Through the middle of a robot joint runs a hollow motor shaft, bored 19, at up to 2,420 rpm. Inside it we need a lining that turns with the joint's output, keeps the cables off the shaft and carries the output encoder's magnetic ring.

From its lower end, which rests on a step in the aluminium output hub:
- 0 to 4.8: bonded in the hub's 17.04 bore
- 5.7 to 8.7: a lip seal for 17, turning with the shaft
- 134.3 to 138.3: a 17 × 23 × 4 ball bearing
- 138.3 to 142.5: the encoder ring, bonded on
- 157: top of the last circuit board, which it must just pass

Plugs 11.5 over their corners go through, and a bush 0.5 thick lines each mouth. Loads are slight. Build rate is 600 a year.

Hub, seal, bearing and encoder all want 17 mm, so one plain diameter serves from end to end. I start from drawn 304 tube, 18 × 2: it doesn't rust under the seal and is at most weakly magnetic beside the encoder.

The seal's lip runs on it at π × 0.017 × 2,420 / 60 = 2.2 m/s, and the bearing has to slide on, so the outside is turned, then ground to 16.99. Because the diameter is the same all along, it can be ground in one pass.

The bore is 14. With the bushes in, about 13 remain, and the 11.5 plugs pass one after the other. Round the outside there is 1 mm to the shaft.

It is 157.3 long, so its end stands 0.3 above the last board. Both ends are faced and chamfered by 0.3, to spare the seal's lip.

The part in OpenSCAD (millimetres):

```openscad
// Centre tube large. z runs up from the joint's seam, so the tube's lower end lies at -16.8.

$fn = 96;

CAN_FLOOR = 10;
ADAPTER_PILOT = 3;
TUBE_PLAY = 0.01;
SPACER = 10;
BOARD = 1.6;

tube = 17;
tube_wall = 1.5;
depth = 18;
gear_at = 9;
gear_width = 24;
adapter = 8;
stack = 26;
turns = 7;
brake_height = 20;

// The heights of the joint's stack, worked out from the front.
adapter_at = gear_at + gear_width;
can_at = adapter_at + adapter;
stack_at = can_at + ADAPTER_PILOT + 1 + turns;
rear_bearing = stack_at + stack + turns + 2;
brake_at = rear_bearing + CAN_FLOOR;
brake_end = brake_at + brake_height;
reader_at = brake_end + SPACER;
driver_at = reader_at + BOARD + SPACER;
tube_at = 1.2 - depth;
tube_end = driver_at + BOARD + 0.3;

// A ring's section, as (radius, z), with its edges broken by so much.
module ring(outside, inside, low, high, edge) {
    ro = outside / 2;
    ri = inside / 2;
    polygon([
        [ri + edge, low], [ro - edge, low],
        [ro, low + edge], [ro, high - edge],
        [ro - edge, high], [ri + edge, high],
        [ri, high - edge], [ri, low + edge]
    ]);
}

// Washers, bearing rings, seals and lengths of tube.
module make_ring(outside, inside, low, high, edge) {
    rotate_extrude()
        ring(outside, inside, low, high, edge);
}

// Ground outside, for the lip seal and the bearing that run on it.
make_ring(tube - TUBE_PLAY, tube - 2 * tube_wall, tube_at, tube_end, 0.3);
```
